To release a tool, six cam tails must be lifted together. This part does the lifting, once per release; we need 120 a year.

Datum is the shoulder of the rod that pushes it, 28 mm across, stepping down to a 20 mm end that passes through. The lifting face must lie 6 mm in front. The tails, 19.85 mm wide and spaced at 60 degrees, rest on it anywhere between radius 32 and 44 and slide as they swing. In front it is screwed, out to radius 29, to a stack with six M5 threads on a 50 mm circle, the first at 15 degrees; the tails' load goes back into the rod's shoulder.

It must float 0.25 mm each way on the rod. Total push is 8.5 kN at 7 bar. The surrounding bore is 102 mm; nothing may stand behind the datum.

Sliding tails under 1.4 kN each would wear soft steel, so this is a plain disc of O1, turned, hardened and ground on both faces.

It is 6 mm thick, as the lifting face requires, and 90 mm across, which covers the tails' path and clears the housing by 6 mm. The front edge of the rim has a 3 mm radius, so the tails roll over it and no corner digs in.

The tails press the ring back, away from the stack and onto the rod's shoulder. Counting on no help from the stack, the ring is a cantilever from the shoulder's edge: 8.5 kN × 30 mm spread round a 14 mm radius gives about 480 MPa, roughly a third of the yield strength of this steel when hardened. Across the screw holes, with 19 mm of lever and 89 mm of steel left between the countersinks, it is about 300 MPa.

The 20.5 mm bore gives the float. Six countersunk holes take M5 screws from behind, with their heads sunk clear of the datum. They lie outside the rod's shoulder, which therefore bears on plain steel.

CAD program (build123d, mm):

```python
"""Driver ring."""

import math
from build123d import *

CLEARANCE = {3: 3.4, 5: 5.5, 6: 6.6, 8: 9, 16: 17.5}
LEAD = 0.5  # chamfer on the back edges of the bore and the rim
DRIVER_D = 90
FLOAT = 0.25
RING_T, RING_RIM = 6, 3
DRIVER_SCREW_R = 25
DRIVER_SCREW_START = 15
DRIVER_SCREW_M = 5
DRIVER_SINK_D = 11.4
ROD_END_D = 20
DRIVER_BORE = ROD_END_D + 2 * FLOAT
DOWN = (Align.CENTER, Align.CENTER, Align.MAX)
FLIP = Rot(180, 0, 0)


def polar(r, angle):
    return r * math.cos(math.radians(angle)), r * math.sin(math.radians(angle))


def circle_of(r, angles, z=0):
    return [Pos(*polar(r, a), z) for a in angles]


def half_section(*corners):
    """The half section of a turned piece, from corners (diameter, z) or (diameter, z, radius)."""
    with BuildSketch(Plane.XZ) as section:
        Polygon(*[(c[0] / 2, c[1]) for c in corners], align=None)
        for d, z, radius in (c for c in corners if len(c) == 3):
            fillet(section.vertices().sort_by_distance((d / 2, z))[0], radius)
    return section.sketch


def hole(d, depth, lead=0):
    Cylinder(d / 2, depth, align=DOWN, mode=Mode.SUBTRACT)
    if lead:
        Cone(d / 2, d / 2 + lead, lead, align=DOWN, mode=Mode.SUBTRACT)


def driver_screws(z):
    return circle_of(DRIVER_SCREW_R, [DRIVER_SCREW_START + 60 * k for k in range(6)], z)


with BuildPart() as ring:
    revolve(half_section(
        (DRIVER_BORE, RING_T), (DRIVER_D, RING_T, RING_RIM), (DRIVER_D, LEAD), (DRIVER_D - 2 * LEAD, 0), (DRIVER_BORE + 2 * LEAD, 0), (DRIVER_BORE, LEAD)), Axis.Z)
    with Locations([place * FLIP for place in driver_screws(0)]):
        hole(CLEARANCE[DRIVER_SCREW_M], RING_T, (DRIVER_SINK_D - CLEARANCE[DRIVER_SCREW_M]) / 2)

result = ring.part
```
